The upper torso of our humanoid robot is a stack of sheet trays, drawn together by four M4 tie rods. I need the spacer that stands on each rod between one tray and the next. There are two tiers of four, so eight per robot and 32 a year.

Taking the lower tray's top face as zero, the next tray's underside lies at 61 mm. The rod runs up the middle. Some tray holes are 5.4 mm wide, so the spacer must bear outside that. Printed side rails and a rear truss slide over it through 7.3 mm holes and must not carry the clamping force. On the rear rods a rail, 20.5 mm high, and the truss, 40.5 mm high, stand one on the other.

Allow for 1 kN of pull in each rod. Use is indoors, with knocks when the robot falls.

The spacer has to hold the rod's pull for good, so it is metal: 6061-T6 bright bar, used at its own 7 mm outside size. Turning then only faces it to 61 mm, drills it and breaks the outer edges.

A 7 mm outside leaves 0.3 mm in the rails' 7.3 mm holes, enough for them to slide on. The 4.4 mm bore passes the M4 rod freely.

On the rear rods a truss of 40.5 mm is not safe from the clamping force: rail and truss together are 61 mm high, as long as the column, with no gap for the scatter of printing. The column can't be longer, because the next tray lies at 61 mm. So I ask the truss's designer to make it 0.5 mm lower, 40 mm, before the tiers are drawn together. Rail and truss are then 60.5 mm high, and the column stands 0.5 mm above them.

The ends are the weak place. With 0.3 mm chamfers the face is 6.4 mm across, and over a 5.4 mm tray hole only a ring of 9.3 mm² bears. At 1 kN that is 108 MPa, which the alloy carries. A larger chamfer would eat straight into this ring.

Both ends are alike, so it cannot be fitted upside down.

The model, in CadQuery:

```python
"""Front column. Stands on a tie rod, from tray to tray. The rear column is the same."""

import cadquery as cq

LIGHT_SHEET = 2
CLEAR = {2: 2.2, 2.2: 2.4, 2.5: 2.7, 2.9: 3.2, 3: 3.2, 4: 4.4}  # clearance hole by screw size
LEAD_IN = 0.3
TIER = 63
COLUMN_D = 7
COLUMN_H = TIER - LIGHT_SHEET

result = (
    cq.Workplane("XY")
    .circle(COLUMN_D / 2)
    .extrude(COLUMN_H)
    .edges("%CIRCLE")
    .chamfer(LEAD_IN)
    .faces(">Z")
    .workplane()
    .hole(CLEAR[4])
)
```
